Rear wall of a battery tray.
- The tray is a folded steel trough, 1,066 mm wide inside, with side walls 380 high inside and a 5 mm bend radius at the floor.
- It holds 36 cells, 1,008 kg in all, which stand close together and lean on this wall when the cart brakes or the tray is bumped in handling. Allow 2 kN, spread evenly.
- The wall also keeps the trough's sides apart when the tray is lifted by them.
- Behind it the trough's floor runs on, so the joint can be reached from outside.
- Battery gas and some oil mist.
- 60 trays a year, one wall each.

The trough fixes the outline: 1,066 x 380 mm, with the two lower corners rounded to 5 mm so that the wall sits down into the bends without a gap to fill. Thickness is the open question. Counted as a strip that stands on the floor alone, without help from the sides, the wall bends under 2 kN by 86 MPa at 5 mm. At 3 mm it would reach about 238, the yield of mild steel. I take 5 mm S235, laser cut flat. It is welded along the floor and both sides, and the closed corners then hold the side walls upright during lifting.

The part in build123d (millimetres):

```python
"""Tray back."""

from functools import cache
from build123d import *

BAY_Z = 55
BAY_T = 10
BEARER_T = 20
CELL = (175, 160, 385)
CELL_GAP = 1
CELL_ROWS = 6
TRAY_T = 5
TRAY_R = 5
TRAY_H = 385
RUNNER_Z = BAY_Z + BAY_T + BEARER_T
RUNNER_T = 5
TRAY_Z = RUNNER_Z + RUNNER_T
TRAY_W = CELL_ROWS * (CELL[0] + CELL_GAP) + 2 * TRAY_R
CUT = Mode.SUBTRACT


def rect(x0, x1, y0, y1, r=0, mode=Mode.ADD):
    with Locations(((x0 + x1) / 2, (y0 + y1) / 2)):
        RectangleRounded(abs(x1 - x0), abs(y1 - y0), r, mode=mode) if r else Rectangle(abs(x1 - x0), abs(y1 - y0), mode=mode)


def holes(d, points):
    with Locations(*points):
        Circle(d / 2, mode=CUT)


def tray_wall(taps):
    with BuildPart() as wall:
        with BuildSketch() as sketch:
            rect(-TRAY_W / 2, TRAY_W / 2, TRAY_Z + TRAY_T, TRAY_Z + TRAY_H)
            fillet(sketch.vertices().group_by(Axis.Y)[0], TRAY_R)
            if taps:
                holes(5, taps)
        extrude(amount=TRAY_T)
    return wall.part


@cache
def make_tray_back():
    return tray_wall([])


result = make_tray_back()
```
